- Covers the end of a track sprocket's hub, and keeps mud off the screw that holds it.
- Datum: the hub's end face, 56 mm across; heights run outward.
- Under the cap: a plate 30 mm across and 6 mm high, then a screw head 16 mm across that ends at 17 mm. The plate has an 11 mm hole on an M10 screw, so it can sit 0.5 mm off centre.
- The hub has four M4 threads, 9 mm deep, on a 46 mm circle.
- The track's edge is 36 mm out; stay inside it, so that walls don't catch the cap.
- No working load, only knocks from stones. It turns with the sprocket.
- Seen from outside, and removed for service.
- 200 a year.

With no load to carry, the shape follows what it covers. I turn it from 6061-T6 bar and anodise it, which keeps it light and clean to look at.

Inside are two steps: 32 mm wide and 6.5 mm deep over the plate, then 18 mm wide to 17.5 mm over the screw head. Both leave 0.5 mm in height, so the cap seats on the hub and not on the screw. Sideways the plate sets the first step's width, as it can sit 0.5 mm off centre. A close step of 30.4 mm would give 0.2 mm and the cap's 4.5 mm screw holes 0.25 mm, 0.45 mm in all, so the cap could catch on the plate. At 32 mm the step gives 1 mm, and still clears the plate by 0.25 mm with the plate 0.5 mm off one way and the cap 0.25 mm off the other. Outside, a 56 mm flange matches the hub and a 36 mm boss rises to 19.5 mm, well inside the track's edge. The top is 2 mm thick.

The flange is 9 mm high so that M4 heads sink into 5 mm counterbores with 4 mm of metal below. Stones then have no heads to strike.

The part in CadQuery (millimetres):

```python
"""Sprocket cap."""

import cadquery as cq

CLEAR = {3: 3.4, 4: 4.5, 5: 5.5, 6: 6.6, 8: 9, 10: 11, 12: 13.5}
SMALL_CAP_D = 56
SPROCKET_CAP_PCD = 46
END_PLATE = (30, 6)

CAP_SINK = 5

recess, floor = END_PLATE[0] / 2 + 1, END_PLATE[1] + 0.5  # the plate can sit 0.5 off centre, and the cap 0.25

cap = (
    cq.Workplane("XZ")
    .polyline([
        (0, 19.5),
        (18 - 1.5, 19.5),
        (18, 19.5 - 1.5),
        (18, 9),
        (SMALL_CAP_D / 2 - 0.5, 9),
        (SMALL_CAP_D / 2, 9 - 0.5),
        (SMALL_CAP_D / 2, 0),
        (recess + 0.5, 0),
        (recess, 0.5),
        (recess, floor),
        (9, floor),
        (9, floor + 11),
        (0, floor + 11),
    ])
    .close()
    .revolve(360, (0, 0, 0), (0, 1, 0))
)

result = (
    cap.copyWorkplane(cq.Workplane("XY", origin=(0, 0, 9)))
    .polarArray(SPROCKET_CAP_PCD / 2, 45, 360, 4)
    .cboreHole(CLEAR[4], 7.5, CAP_SINK)
)
```
